On a palletizing arm, a three-point lever at the elbow passes the floor's level from one tie rod to the next. Datum: its pivot axis and the plane of the rods; "out" is away from the arm.

- Rod pins: 228 back and 108 up; 120 forward and 160 up. Each is 24 mm thick with a 46 mm flange on three M5, seated 50 out.
- Pivot: tapered bearings 25 × 47 × 15 at 18 to 33 and 53 to 68 out; a lip seal 30 × 42 × 7 at 10 to 17 out.
- Cap over the hub: 70 mm across, on four M5 on a 60 mm circle, seated 82 out; its 47 mm spigot holds the outer bearing.
- Arm: runs down from the pivot and leans from 35° back to 70° forward; a crash takes it to 82° forward. From 118 mm off the pivot it stands 49 out, 84 mm wide there and 137 mm wide at 25 out; nearer the pivot it falls back to 3 out.
- Rod force: 2.9 kN at the front pin in work, 13 kN at the rear one in a crash.
- In a crash the forearm strikes it 57 mm inward of the rods, with up to 11 kN: at 101 back and 109 up, pushing back and down at 34°; or at 140 back and 108 up, pushing forward and up at 60°.
- 300 a year.

The blow decides the material: grey iron could crack under it, so I take ductile iron. Sand casting suits the odd outline and the number.

The lever is a flat triangular frame with raised rims, two openings and a 41 mm spoke with a 26 mm rib on it. Its hub is 70 mm across, which leaves 11.5 mm round the 47 mm bearing seat, and 72 mm long to hold both bearings and the seal. The eyes are 60 mm across and 36 wide. Below an 8 mm recess for the flange, each grips its pin over 28 mm.

The strikes land far behind the frame. A post reaches 92 mm back from it, on a rib about 20 mm thick that follows the top rim, and has one face for each strike. I estimate 280 MPa in the limbs at 11 kN, which is close to yield and needs a test.

It is cast flat with a cored hub. All three seats are bored without unclamping, so their axes stay parallel.

CAD program (CadQuery, mm):

```python
"""Bell crank. The origin is on the pivot axis, with x forward, z up and -y out; the plane of the rods is y = -132."""

import math
import cadquery as cq

Z = cq.Vector(0, 0, 1)


def polar(radius, angle):
    return radius * math.cos(math.radians(angle)), radius * math.sin(math.radians(angle))


def ring(pcd, count, start=0, centre=(0, 0)):
    points = [polar(pcd / 2, start + 360 * k / count) for k in range(count)]
    return tuple((centre[0] + x, centre[1] + z) for x, z in points)


PITCH = {3: 0.5, 4: 0.7, 5: 0.8, 6: 1, 8: 1.25, 10: 1.5, 12: 1.75, 14: 2, 16: 2}


def tapped(y, at, size, depth):
    return y, at, size, depth, PITCH[size]


ARM_L = 680
REAR_PIN, FRONT_PIN = (-228, 108), (120, 160)  # x and z of the rod pins from the pivot
DRAFT = 1
PIN_D = 24
PIN_RECESS_D = 47
PIN_RECESS = 8
PIN_PCD = 34
TAPER_D = 47
TAPER_W = 15
CUP_W = 11.5
CAGE_ROOM_D = 44
SEAL_W = 7
CAP_D = 70
CAP_PCD = 60


def on_face(stop, *points):
    """x and z of points that are given outward along a stop's face and back from it."""
    at, looks = stop
    back, middle = -cq.Vector(*polar(1, looks)), cq.Vector(*at)
    out = back.cross(Z) * math.copysign(1, back.cross(Z).dot(middle))
    return tuple((middle + out * u + back * v).toTuple()[:2] for u, v in points)


BOSS_D, BOSS_W = 60, 30
LEVEL_STOP_Y = -75
CRANK_POST_Y = -65
# The face of each stop: its x and z, and the way it looks, in degrees above +x
RISE_STOP = ((-101, 109), 34)
DROP_STOP = ((-140, 108), 240)
CRANK_Y, CRANK_T, CRANK_WEB, CRANK_RIM, CRANK_FLANGE = -175, 24, 10, 10, 15
CRANK_HUB_NEAR, CRANK_HUB_FAR, CRANK_SEAL_D = -214, -142, 42
CRANK_EDGES = (((-236, 80), (-130, 46), (-23, -25)), ((32, -11), (78, 78), (139, 138)), ((102, 183), (-60, 126), (-220, 136)))
SPOKE_ANGLE, SPOKE_W, SPOKE_HOLES = 103, 26, (76, 96)
CRANK_BACK, CRANK_BOSS_W, CRANK_RIB_FACES = -157, 36, (3, 23.5)
CRANK_RIB = ((-200, -160), (-155, -124), (-151, -94), (-92, -94), (-76, -122), (-14, -146), (-6, -160))
CRANK_DISH_AT, CRANK_DISH = (-120, 30), (24, 90)  # a hollow in its back clears the arm when a crash carries that past its forward limit: x and z; diameters of floor and mouth
CRANK_BEARINGS = (-150, -185)  # far face of each
PRY_AT, PRY_D, PRY_DEPTH = ring(CAP_D + 6, 2, SPOKE_ANGLE + 135), 14, 2  # notches under the cap's rim, for a blade
# Stepped seats: x and z, y of the face, the way along y that it is sunk, (diameter, depth) of each step, widest first, and its lead-in chamfer
CRANK_HUB = ((0, 0), CRANK_HUB_NEAR, 1, ((TAPER_D, CRANK_BEARINGS[0] - CRANK_HUB_NEAR - TAPER_W + CUP_W),
                                         (CAGE_ROOM_D, CRANK_HUB_FAR - CRANK_HUB_NEAR - SEAL_W), (CRANK_SEAL_D, CRANK_HUB_FAR - CRANK_HUB_NEAR)), 0.5)
CRANK_SEAL = ((0, 0), CRANK_HUB_FAR, -1, ((CRANK_SEAL_D, SEAL_W),), 0.5)
EYE_Y = CRANK_Y - BOSS_W / 2
CRANK_EYES = [(pin, EYE_Y, 1, ((PIN_RECESS_D, PIN_RECESS), (PIN_D, CRANK_BOSS_W)), 0.5) for pin in (REAR_PIN, FRONT_PIN)]
# Holes sunk toward +y: y of the face, x and z of each, diameter, depth and pitch
CRANK_HOLES = {
    "cap": tapped(CRANK_HUB_NEAR, ring(CAP_PCD, 4, SPOKE_ANGLE), 5, 11),
    "rear pin": tapped(EYE_Y + PIN_RECESS, ring(PIN_PCD, 3, 20, REAR_PIN), 5, 10),
    "front pin": tapped(EYE_Y + PIN_RECESS, ring(PIN_PCD, 3, 52, FRONT_PIN), 5, 10),
    "rear through": (EYE_Y, ring(PIN_PCD, 1, 140, REAR_PIN), 4.2, CRANK_BOSS_W + 1, 0),  # for the fixture
    "front through": (EYE_Y, ring(PIN_PCD, 1, 52, FRONT_PIN), 4.2, CRANK_BOSS_W + 1, 0),  # for the fixture
    "spoke": tapped(CRANK_Y - CRANK_T / 2, tuple(polar(r, SPOKE_ANGLE) for r in SPOKE_HOLES), 5, CRANK_BACK - CRANK_Y + CRANK_T / 2),
}


def turn(points, x=0, z=0):
    """A round piece about the line along y through x and z, from (diameter, y) points."""
    section = cq.Workplane("XY", origin=(x, 0, z)).polyline([(d / 2, y) for d, y in points]).close()
    return section.revolve(360, (0, 0, 0), (0, 1, 0))


def upright(wire, y):
    """A flat outline, stood up in the plane at y."""
    return wire.moved(cq.Location(cq.Plane((0, y, 0), (1, 0, 0), (0, -1, 0))))


def loft(start, start_y, end, end_y):
    return cq.Workplane(obj=cq.Solid.makeLoft([upright(start, start_y), upright(end, end_y)], True))


def drafted(wire, y, taper):
    """Extrudes an outline from the parting to y, narrowing by taper."""
    inset = abs(y - CRANK_Y) * math.tan(math.radians(taper))
    return loft(wire, CRANK_Y, wire.offset2D(-inset, "intersection")[0], y)


def shifted(points, by):
    """The corners of an anticlockwise polygon whose sides have moved outward."""
    out = []
    for before, here, after in zip(points[-1:] + points[:-1], points, points[1:] + points[:1]):
        before, here, after = cq.Vector(*before), cq.Vector(*here), cq.Vector(*after)
        a, b = (here - before).normalized().cross(Z), (after - here).normalized().cross(Z)
        out.append((here + (a + b) * (by / (1 + a.dot(b)))).toTuple()[:2])
    return tuple(out)


def at_parting(points, distance):
    """The outline, anticlockwise, that a drafted lug has at the parting, from the one that it has at that distance."""
    area = sum(a[0] * b[1] - a[1] * b[0] for a, b in zip(points, points[1:] + points[:1]))
    return shifted(points if area > 0 else points[::-1], distance * math.tan(math.radians(DRAFT)))


def drill(part, *patterns):
    """Cuts holes. Threads are plain, at their major diameter. With a pitch they are tapped to depth and drilled three pitches deeper."""
    for y, at, d, depth, pitch in patterns:
        core, end = d - pitch, y + depth
        floor = end + 3 * pitch
        below = [(core, end), (core, floor)] if pitch else []
        section = [(0, y - 0.2), (d, y - 0.2), (d, end), *below, (0, floor + 0.3 * core)]
        for x, z in at:
            part = part.cut(turn(section, x, z))
    return part


def bore(part, *bores):
    """Cuts stepped seats with their lead-in chamfers."""
    for at, y, into, steps, lead in bores:
        mouth = steps[0][0]
        points, top = [(0, -0.5), (mouth + 2 * lead + 1, -0.5)], lead
        for d, depth in steps:
            points += [(d, top), (d, depth)]
            top = depth
        points.append((0, top))
        part = part.cut(turn([(d, y + into * depth) for d, depth in points], *at))
    return part


def crank_plan():
    plan = cq.Workplane("XY").moveTo(*CRANK_EDGES[0][0])
    for arc, following in zip(CRANK_EDGES, CRANK_EDGES[1:] + CRANK_EDGES[:1]):
        plan = plan.threePointArc(arc[1], arc[2]).lineTo(*following[0])
    return plan.close().val()


def crank_openings(rim, keep):
    """The two fields between the rims, the spoke and the bosses."""
    # each boss circle starts on the side away from the pivot, clear of the fields
    bosses = [cq.Location((x, z, 0), (0, 0, 1), math.degrees(math.atan2(z, x))) for x, z in (REAR_PIN, FRONT_PIN)]
    fields = (
        cq.Sketch()
        .face(crank_plan().offset2D(-rim, "intersection")[0])
        .circle(CAP_D / 2 + 14 + keep / 2, mode="s")
        .push(bosses)
        .circle(BOSS_D / 2 + 12 + keep, mode="s")
        .reset()
        .rect(2 * ARM_L, SPOKE_W + keep, angle=SPOKE_ANGLE, mode="s")
        .clean()
    )
    wires = [face.outerWire() for face in sorted(fields.faces().vals(), key=lambda face: face.Center().x)]
    # in and out again, which rounds the corners
    return [wire.offset2D(-3.5)[0].offset2D(3.5)[0] for wire in wires]


def crank_post():
    """The post that the level stops meet, on its rib."""
    rim = cq.Edge.makeThreePointArc(*(cq.Vector(*point) for point in CRANK_EDGES[2]))
    centre = rim.arcCenter()
    top, bottom = (2 * (rim.radius() + inward) for inward in CRANK_RIB_FACES)
    slant = 2 * (CRANK_POST_Y - CRANK_Y) * math.tan(math.radians(DRAFT))
    rib = turn([(top, CRANK_Y), (bottom, CRANK_Y), (bottom - slant, CRANK_POST_Y), (top + slant, CRANK_POST_Y)], centre.x, centre.y)
    rib = rib.intersect(cq.Workplane("XY").polyline(CRANK_RIB).close().extrude(ARM_L / 2))
    faces = on_face(RISE_STOP, (-10, 4), (-10, 0), (11, 0)) + on_face(DROP_STOP, (14, 4), (14, 0), (-17, 0))
    corners = at_parting(faces, LEVEL_STOP_Y - CRANK_Y)
    outline = cq.Sketch().polygon([*corners, corners[0]]).vertices().fillet(3).reset().faces().vals()[0].outerWire()
    return rib.union(drafted(outline, CRANK_POST_Y, DRAFT))


def crank_body():
    plan = crank_plan()
    body = drafted(plan, CRANK_Y - CRANK_T / 2, 2 * DRAFT).union(drafted(plan, CRANK_BACK, 2 * DRAFT))
    body = body.faces("<Y or >Y").edges().fillet(2)
    mouths, floors = (crank_openings(CRANK_RIM + draft, 2 * draft) for draft in (0, 1))
    for mouth, floor in zip(mouths, floors):
        body = body.cut(loft(mouth, CRANK_Y - CRANK_T / 2 - 0.1, floor, CRANK_Y - CRANK_WEB / 2))
    mouths, throats = (crank_openings(CRANK_RIM + CRANK_FLANGE - draft, CRANK_FLANGE - 2 * draft) for draft in (0.6, 0))
    for mouth, throat in zip(mouths, throats):
        body = body.cut(loft(mouth, CRANK_BACK + 0.1, throat, CRANK_Y))
        through = cq.Solid.extrudeLinear(upright(throat, CRANK_Y), [], cq.Vector(0, -CRANK_T, 0))
        body = body.cut(cq.Workplane(obj=through))
    floor, mouth = CRANK_DISH
    body = body.cut(turn([(0, CRANK_Y + 0.5), (floor, CRANK_Y + 0.5), (mouth, CRANK_BACK + 1), (0, CRANK_BACK + 1)], *CRANK_DISH_AT))
    body = body.union(crank_post())
    body = body.union(turn([(0, CRANK_HUB_NEAR), (CAP_D, CRANK_HUB_NEAR), (CAP_D + 2, CRANK_Y), (CAP_D, CRANK_HUB_FAR), (0, CRANK_HUB_FAR)]))
    back = EYE_Y + CRANK_BOSS_W
    for x, z in (REAR_PIN, FRONT_PIN):
        body = body.union(turn([(0, EYE_Y), (BOSS_D - 3, EYE_Y), (BOSS_D - 0.5, EYE_Y + 1.5), (BOSS_D + 0.5, CRANK_Y),
                                (BOSS_D - 0.5, back - 1.5), (BOSS_D - 3, back), (0, back)], x, z))
    return body


def make_bell_crank():
    crank = bore(crank_body(), CRANK_HUB, CRANK_SEAL, *CRANK_EYES)
    crank = crank.cut(cq.Workplane("XZ", origin=(0, CRANK_HUB_NEAR, 0)).pushPoints(PRY_AT).circle(PRY_D / 2).extrude(-PRY_DEPTH))
    return drill(crank, *CRANK_HOLES.values())


result = make_bell_crank()
```
